Body of a small optical encoder, holding its bearings and its detector board in line. Need: 5,000 a year.

Datum: axis and front face, z to the rear.
- Two 6801 bearings (21 outside, 5 wide) with a 1 mm spring between them, z = 0 to 11. The outer rings are bonded while the spring presses them apart with 15 N.
- Behind them turns a shaft 14.5 across.
- Spring mount under the front face: two M2.5 screws at y = ±14.5. Its legs stand 19.5 from the axis, and its ring, 54 outside, reaches z = 4.2.
- Detector board seat at z = 13.2, two M2 × 5 screws at (±14.5, -21), board 1 thick.
- Cover ring: 58.9 inside, 61.9 outside, overlapping the seat by 1.5. Four M2.5 screws on a 55 circle at 35°, 145°, 215° and 325° enter 3.4.

Side load is 9 N, temperature about 100 °C.

What matters is that both bearings share one line and the board seat is square to it. I turn the piece from 6061-T6 bar, with both seats in one bore.

The bore is 21.02, which leaves a thin gap for the bonding compound. It runs 11 deep to a shoulder that stops the rear bearing. An 18 hole beyond clears the turning shaft.

The front hub is 36 across, 1.5 clear of the mount's legs on each side. It still leaves over 2 of metal both inside and outside the M2.5 threads, which are blind.

At z = 9.2 the body widens to a flange 62 across and 4 thick, well behind the mount's ring. That is enough thread for the board and ring screws, whose holes go through.

The flange's rear edge is cut down to 58.7, so the cover ring centres on it. The cut is 1.7 deep, 0.2 more than the overlap, so the ring's lip does not bottom.

CAD program (build123d, mm):

```python
"""Encoder housing."""

import math
from build123d import *

PITCH = {2: 0.4, 2.5: 0.45, 3: 0.5, 4: 0.7, 5: 0.8, 8: 1.25}  # ISO metric coarse
TAP_DRILL = {2: 1.6, 2.5: 2.05, 3: 2.5, 4: 3.3, 5: 4.2, 8: 6.8}
LEAD = 0.5
GLUE_GAP = 0.02
MOUNT_SCREWS = 29
ENCODER_BEARING = (12, 21, 5)
BEARING_GAP = 1
BEARING_PAIR = 2 * ENCODER_BEARING[2] + BEARING_GAP
HOUSING_D, HOUSING_HUB_D, HOUSING_L, HOUSING_FLANGE_T, HOUSING_HOLE_D, REBATE_D, REBATE_L = 62, 36, 13.2, 4, 18, 58.7, 1.5
HOUSING_THREAD = 5.5
COLUMN_PCD = 55
COLUMN_ANGLES = (35, 145, 215, 325)
DETECTOR_SCREWS = (14.5, -21)


def polar(radius, angle):
    return radius * math.cos(math.radians(angle)), radius * math.sin(math.radians(angle))


def circle_of(pcd, count, first=0):
    return [polar(pcd / 2, first + k * 360 / count) for k in range(count)]


def section(*points):
    """Half section through the axis, from (diameter, z) points; a third number rounds that corner."""
    with BuildSketch(Plane.XZ) as half:
        with BuildLine():
            Polyline(*[(d / 2, z) for d, z, *_ in points], close=True)
        make_face()
        for d, z, radius in [corner for corner in points if len(corner) > 2]:
            fillet(half.vertices().sort_by_distance((d / 2, z, 0))[0], radius)
    return half.sketch


def drill_depth(size, thread):
    return thread + 2 * PITCH[size]


def tapped_hole(size, thread):
    """A blind tapped hole from z = 0 downward, with the tap drill's run-out and point."""
    core, depth = TAP_DRILL[size], drill_depth(size, thread)
    with BuildPart() as hole:
        revolve(section((0, 0), (size, 0), (size, -thread), (core, -thread), (core, -depth), (0, -depth - 0.3 * core)), Axis.Z)
    return hole.part


MOUNT_SCREW_HOLES = circle_of(MOUNT_SCREWS, 2, 90)
COLUMN_HOLES = [polar(COLUMN_PCD / 2, angle) for angle in COLUMN_ANGLES]
DETECTOR_HOLES = [(side * DETECTOR_SCREWS[0], DETECTOR_SCREWS[1]) for side in (1, -1)]
HOUSING_BACK = HOUSING_L - HOUSING_FLANGE_T
HOUSING_FRONT = [(HOUSING_HUB_D - 2 * LEAD, 0), (HOUSING_HUB_D, LEAD), (HOUSING_HUB_D, HOUSING_BACK), (HOUSING_D - 2 * LEAD, HOUSING_BACK), (HOUSING_D, HOUSING_BACK + LEAD)]
HOUSING_REBATE = [(REBATE_D - 2 * LEAD, HOUSING_L), (REBATE_D, HOUSING_L - LEAD), (REBATE_D, HOUSING_L - REBATE_L - 0.2), (HOUSING_D, HOUSING_L - REBATE_L - 0.2)]
HOUSING_SEAT_D = ENCODER_BEARING[1] + GLUE_GAP
HOUSING_SEAT = [(HOUSING_SEAT_D + 0.6, 0), (HOUSING_SEAT_D, 0.3), (HOUSING_SEAT_D, BEARING_PAIR), (HOUSING_HOLE_D, BEARING_PAIR), (HOUSING_HOLE_D, HOUSING_L)]

with BuildPart() as housing:
    revolve(section(*HOUSING_FRONT, *HOUSING_REBATE[::-1], *HOUSING_SEAT[::-1]), Axis.Z)
    with Locations(*COLUMN_HOLES):
        Hole(2.5 / 2)
    with Locations(*DETECTOR_HOLES):
        Hole(2 / 2)
    with Locations(*[Location((x, y, 0), (180, 0, 0)) for x, y in MOUNT_SCREW_HOLES]):
        add(tapped_hole(2.5, HOUSING_THREAD), mode=Mode.SUBTRACT)

result = housing.part
```
